An idler wheel turns on two 6305 bearings, and their inner rings have to be held 52 mm apart while the axle's nut clamps the whole stack with about 30 kN. Design the piece between them.

The inner rings have 25 mm bores with small chamfers, and are 37 mm across. The hub's bore is 62 mm. A circlip sits in it just inside each bearing, with lugs that reach in to about 47 mm across. One bearing and its circlip are already in place when this piece goes in from the other end; the second pair follows and shuts it in. Only later is the axle pushed through, blind. It is 24.98 mm thick, with a 1 mm chamfer where it steps down to its M20 thread, whose nose tapers to 16 mm.

It stands still, in grease. 600 a year.

The clamping calls for a plain tube, 52 mm long and 33 mm outside, with a 25.1 mm bore. On its end faces, 27.1 to 33 mm across after the chamfer, 30 kN gives 108 MPa, which S355 carries.

The trouble is the blind assembly. A loose tube would drop to the bottom of the 62 mm bore and stand in the axle's way. So it has a collar at mid-length, 59 mm across and 7 wide, that keeps it within 1.5 mm of the axis. The axle's nose is 4.5 mm smaller all round than the bore, so it finds its way in. The thread passes without touching, and the thick part behind it lifts the tube to centre: its chamfer and the tube's together take up to 2 mm of offset.

At the middle the collar stays clear of both circlips, while the 33 mm ends pass inside their lugs. The piece is alike at both ends. It is turned from bar, with 1 mm chamfers in the bore to lead the axle.

CAD program (FreeCAD, mm):

```python
"""Bearing tube."""

import FreeCAD as App
import Part
from FreeCAD import Vector

LEAD_IN = 1
SLEEVE_BORE = 25.1
SEAL_W = 7
SPACER_D, COLLAR_W, COLLAR_GAP = 33, 7, 3  # a spacer's collar keeps it within 1.5 of the axis until the axle is in
B6305 = (62, 17, 37, 50)
IDLER_HUB_W = 100
IDLER_SEAT = IDLER_HUB_W / 2 - SEAL_W
IDLER_SPACER_L = 2 * (IDLER_SEAT - B6305[1])


def outline(points):
    """A face through (r, z) corners."""
    corners = [Vector(r, 0, z) for r, z in points]
    return Part.Face(Part.makePolygon(corners + corners[:1]))


def both_ways(half):
    """A profile of (r, z) corners from its upper half."""
    return half + [(r, -z) for r, z in reversed(half) if z]


length = IDLER_SPACER_L
collar_d = B6305[0] - COLLAR_GAP

bore, end = SLEEVE_BORE / 2, length / 2
profile = outline(both_ways([(bore, end - LEAD_IN), (bore + LEAD_IN, end), (SPACER_D / 2, end), (SPACER_D / 2, COLLAR_W / 2),
                             (collar_d / 2 - LEAD_IN, COLLAR_W / 2), (collar_d / 2, COLLAR_W / 2 - LEAD_IN)]))

result = profile.revolve(Vector(0, 0, 0), Vector(0, 0, 1), 360)
Part.show(result)
```
